A small lamp inside a sealed switch gets its 20 mA through two of these terminals, which lead out to a circuit board. Taking heights from the switch's mounting face, forward positive, each is held in a base slot of 0.36 x 1.56 mm between -8.7 and -7.7 mm, with its inner face 3.4 mm from the axis, and the slot's inner edge is chamfered by 0.35 mm at the front end, which leaves room for a bend; epoxy covers the base's rear down to -9.6 mm, and the 1.6 mm board lies at -11.4 mm. The lamp's lead, 0.5 x 0.2 mm, comes outward at -7.3 mm as far as 3.05 mm from the axis and is soldered there, under a live contact ring at -6.4 mm; the yearly need is 400,000.

With only 20 mA to carry, the terminal is sized by its slot and by handling. It is stamped from 0.4 mm brass and plated gold over silver, which takes solder well.

The inner end bends toward the axis and gives the lead a flat to lie on, with its upper face at -7.3 mm and its tip 2.6 mm from the axis. The hook's underside rests on the base at -7.7 mm, which sets the depth when the terminal is pressed in. The 0.2 mm lead on top still leaves 0.7 mm to the ring.

The blade is 1.6 mm wide and narrows to a 0.9 mm pin at -9.5 mm, so its shoulders lie under the epoxy. Barbs hold it in the slot until the epoxy is poured, and notches then lock it. The pin ends at -13.6 mm, 0.6 mm past the board.

The part in CadQuery (millimetres):

```python
"""LED terminal."""

import math

import cadquery as cq

REAR = -8.7
PIN_CIRCLE_R = 3.6
STRIP = 0.4
PIN_W = 0.9
CORNER = 0.15
LED_PIN_TIP = -13.6
HOOK_W = 1.6
LED_HOOK_R = 2.6
BEND_R = 0.35
BARB, NOTCH, NOTCH_END = 0.12, 0.25, REAR - 0.55
BLADE_X = PIN_CIRCLE_R - STRIP / 2
SEALANT_END = -9.6
FLOOR = REAR + 1.0
LED_TOP = FLOOR + STRIP


def anchor(y):
    """A blade's edge at the base: a notch that the sealant fills, then a barb that bites into the slot."""
    return [(y, NOTCH_END), (y - NOTCH, NOTCH_END), (y - NOTCH, NOTCH_END + STRIP), (y, NOTCH_END + STRIP),
            (y, REAR + 0.15), (y + BARB, REAR + 0.55), (y, REAR + 0.55)]


def led_blade():
    """Half outline (y, z) of an LED terminal; its shoulders lie under the sealant."""
    return [(PIN_W / 2, LED_PIN_TIP), (PIN_W / 2, SEALANT_END + 0.1), (HOOK_W / 2, SEALANT_END + 0.1), *anchor(HOOK_W / 2)]


blade = led_blade()
top = LED_TOP
tip_r = LED_HOOK_R

bend = top - STRIP - BEND_R
half = [*blade, (HOOK_W / 2, bend)]
part = (
    cq.Workplane("YZ")
    .workplane(offset=BLADE_X)
    .polyline([*half, *[(-y, z) for y, z in reversed(half)]])
    .close()
    .extrude(STRIP)
    .edges("|X")
    .filter(lambda e: e.Center().z < NOTCH_END - 0.1)
    .fillet(CORNER)
)

# hook
bend_x = BLADE_X - BEND_R
outer_r = BEND_R + STRIP
c45 = math.sqrt(0.5)
hook = (
    cq.Workplane("XZ")
    .moveTo(bend_x + outer_r, bend)
    .threePointArc((bend_x + outer_r * c45, bend + outer_r * c45), (bend_x, top))
    .lineTo(tip_r, top)
    .lineTo(tip_r, top - STRIP)
    .lineTo(bend_x, top - STRIP)
    .threePointArc((bend_x + BEND_R * c45, bend + BEND_R * c45), (BLADE_X, bend))
    .close()
    .extrude(HOOK_W / 2, both=True)
)

result = part.union(hook)
```
